Where the lead leaves a small servo, a tug or a sharp bend must not reach the solder joints. Design the piece that guards it.

- Lead: flat, three cores side by side, each 1.2 mm across.
- Opening: 5.0 mm wide and 2.1 mm high when closed, through a 1.0 mm end wall. Two rigid shells meet at its mid-height, so the piece can be laid in before they close.
- Inside: a circuit board's edge stands 2.15 mm behind the outer face of the wall, and the floor is 1.8 mm below the middle of the opening. Just behind the wall two screw bosses, one on each side of the opening, rise from the floor to its mid-height, 5.1 mm apart.
- Outside: no more than 6 mm may stand out from the wall.
- Use: dry, up to 60 °C, with vibration.
- Quantity: 100,000 a year.

Soft TPE, injection moulded, can be squeezed by the shells and in turn squeeze the lead. The neck is 2.4 mm high in a 2.1 mm opening, so closing the case presses it by 0.3 mm.

Through the neck and flange the channel narrows to 1.0 mm for 1.2 mm cores, over 1.95 mm of length. Outside it is 1.2 mm high and only guides the lead.

A flange 0.9 mm thick and 3.4 mm high sits behind the wall. It overlaps the opening by 0.65 mm above and below, so a tug pulls it against the wall. It ends 0.2 mm short of the board and 0.1 mm above the floor, and at 5.0 mm wide it just fits between the screw bosses.

The outer body is 5.4 mm long and tapers from 6.2 to 5.4 mm in width. It is wider and higher than the opening, so it can't be pushed in. Only its outer edges are rounded. The channel's mouth is square, and what spares the lead there is the soft TPE, which gives way as the lead bends.

CAD program (build123d, mm):

```python
"""Strain relief. Origin: the middle of the notch, on the outside of the end wall."""

from build123d import *

ROOT_R = 0.3
WALL = 1.0
LIP_PLAY = 0.05
RELIEF_L, RELIEF_W, RELIEF_TIP_W, RELIEF_H, RELIEF_R = 5.4, 6.2, 5.4, 2.8, 0.6
NECK_W, NECK_H, FLANGE_T, FLANGE_H = 5.0, 2.4, 0.9, 3.4
GRIP_H = 1.0
CORE_D = 1.2


def lead_channel(length):
    """The way of the lead through the strain relief, from the inner face of its flange to that length outside the wall."""
    with BuildPart() as channel:
        for height, depth in ((CORE_D, -length), (GRIP_H, WALL + LIP_PLAY + FLANGE_T)):
            with BuildSketch(Plane.YZ):
                SlotOverall(2 * CORE_D + height, height)
            extrude(amount=depth)
    return channel.part


with BuildPart() as relief:
    with BuildSketch():
        Polygon((0, -RELIEF_W / 2), (0, RELIEF_W / 2), (-RELIEF_L, RELIEF_TIP_W / 2), (-RELIEF_L, -RELIEF_TIP_W / 2), align=None)
    extrude(amount=RELIEF_H / 2, both=True)
    fillet([e for e in relief.edges() if e.center().X < -0.1], RELIEF_R)
    with BuildSketch(Plane.YZ):  # neck
        Rectangle(NECK_W, NECK_H)
    extrude(amount=WALL + LIP_PLAY)
    with BuildSketch(Plane.YZ.offset(WALL + LIP_PLAY)):  # flange inside the wall
        RectangleRounded(NECK_W, FLANGE_H, ROOT_R)
    extrude(amount=FLANGE_T)
    add(lead_channel(RELIEF_L), mode=Mode.SUBTRACT)

result = relief.part
```
